A tilting rotary table for a milling machine has a servo motor standing out behind one pedestal. This part keeps flood coolant and chips off it. Distances run backward from the pedestal's shoulder, along the motor's axis.

- Pedestal: a spigot 160.2 mm across for 8.5 mm, then 158.6 mm across up to 18 mm. An O-ring of 3 mm cord lies at 14 mm, in a groove with a 153.9 mm floor. Three radial M4 threads sit at 5 mm, on top and at both sides.
- Motor: 60 mm square, its rear end at 115.7 mm.
- The leads leave backward through an M25 gland beside the motor, level with the axis. Its locknut inside measures 37 mm over the corners.
- The end face may lie at 170 mm at most. The base is 108 mm below the axis.
- IP54, and removable for motor service.
- 300 a year.

A round can that seals on a spigot, 300 times a year, suits spinning: it needs a former but no drawing tool. 3003 aluminium is soft enough to spin and does not rust.

The can is 163 mm across and 120 mm long, in 2.5 mm sheet. Its floor clears the motor by 1.8 mm.

A spun bore is not true enough for an O-ring, so the mouth is bored. At the seal it measures 159 mm, which squeezes the 3 mm cord into 2.55 mm, or 15 %. The first 9 mm are 160.4 mm wide. The free O-ring stands at 153.9 + 6 = 159.9 mm, so the edge and the screw holes pass over it without cutting it, and a 15 degree cone then presses it in. Boring leaves 2 mm of wall at the seal and 1.3 mm at the mouth.

The three screw holes lie outside the seal. The gland hole sits 52 mm off the axis, where the locknut clears both the motor and the rounded corner of the can.

CAD program (CadQuery, mm):

```python
"""Motor cover. Its mouth, on the pedestal's shoulder, is at z = 0; backward is -z, and the table's up is +y."""

import cadquery as cq

CLEAR = {3: 3.4, 4: 4.5, 5: 5.5, 6: 6.6, 25: 25.5}
COVER_D, COVER_T, COVER_L, COVER_R, COVER_SCREW, COVER_ANGLES = 163, 2.5, 120, 6, 5, (0, 90, 180)
COVER_MOUTH, COVER_STEP, COVER_CONE = 160.4, 9, 2.6  # the mouth and its screw holes pass clear over the O-ring; a 15 degree cone leads it in
COVER_BORE = 159
COVER_LAND = 20
COVER_GLAND = 52  # the motor's leads leave beside it, level with its axis
GLAND_D = 25


def turned(corners):
    """A turned piece, from the corners (diameter, z) of its half section."""
    return (
        cq.Workplane("XZ")
        .polyline([(d / 2, z) for d, z in corners])
        .close()
        .revolve(360, (0, 0, 0), (0, 1, 0))
    )


MOUTH = [(COVER_MOUTH, 0), (COVER_MOUTH, -COVER_STEP), (COVER_BORE, -COVER_STEP - COVER_CONE), (COVER_BORE, -COVER_LAND), (COVER_BORE - 3, -COVER_LAND - 1.5)]

cover = (
    cq.Workplane("XY")
    .circle(COVER_D / 2)
    .extrude(-COVER_L)
    .faces("<Z")
    .edges()
    .fillet(COVER_R)
    .faces(">Z")
    .shell(-COVER_T)
    .cut(turned([(0, 0), *MOUTH, (0, MOUTH[-1][1])]))
)

screw = cq.Workplane("YZ", origin=(0, 0, -COVER_SCREW)).circle(CLEAR[4] / 2).extrude(COVER_D)
for a in COVER_ANGLES:
    cover = cover.cut(screw.rotate((0, 0, 0), (0, 0, 1), a))

gland = cq.Workplane("XY").center(COVER_GLAND, 0).circle(CLEAR[GLAND_D] / 2).extrude(-2 * COVER_L)
result = cover.cut(gland)
```
